- Four of these hold the plastic hood of a cleaning robot above its steel top frame. 1,200 a year.
- Below: a 6 mm steel plate with a 6.6 mm hole. An M6 × 16 screw comes up from underneath.
- Above: the hood's 4 mm ABS wall, whose underside is 125 mm above the plate's top. An M6 × 16 screw with a 1.6 mm washer comes down from outside.
- The hood comes off for service, so the upper screw is undone often, with no reach to the post from the side once the hood is on.
- Loads: somebody leaning on the roof, 500 N on one post; 100 N sideways at its top.
- Humid air near the water tanks.

The gap fixes the length at 125 mm, and both ends need an M6 thread. Hexagon bar suits this: it is sawn to length and tapped at each end, with nothing to turn. A spanner on its flats holds it while the lower screw is pulled tight, so that the upper one can later be undone without turning the post.

It measures 13 mm across flats. Round a 6.6 mm hole that leaves about 112 mm² of end face, so 500 N presses on the ABS with 4.5 MPa. A side push of 100 N bends the foot by 12.5 N m, some 57 MPa, which 6061 aluminium bears easily. Aluminium also doesn't rust in the humid air.

The threads are 14 mm deep. The screws enter by 10.0 mm from below and 10.4 mm from above, so neither bottoms out.

CAD program (build123d, mm):

```python
"""Hood post."""

from build123d import *

UP = (0, 0, 1)
DOWN = (0, 0, -1)
ROOF_Z = 985
WALL = 4
RING_Z, RING_T = 850, 6
RING_TOP = RING_Z + RING_T
HOOD_POST_AF = 13
HOOD_POST_TAP = 14


def at(point, way=UP, x=None):
    """A place whose z points along `way`."""
    return Location(Plane(point, x_dir=x or ((0, 0, 1) if abs(way[0]) > 0.5 else (1, 0, 0)), z_dir=way))


af = HOOD_POST_AF
length = ROOF_Z - WALL - RING_TOP
d = 6
depth = HOOD_POST_TAP

with BuildPart() as rod:
    with BuildSketch():
        RegularPolygon(af / 2, 6, major_radius=False)
    extrude(amount=length)
    for z, way in ((0, DOWN), (length, UP)):
        with Locations(at((0, 0, z), way)):
            Hole(d / 2, depth)

result = rod.part
```
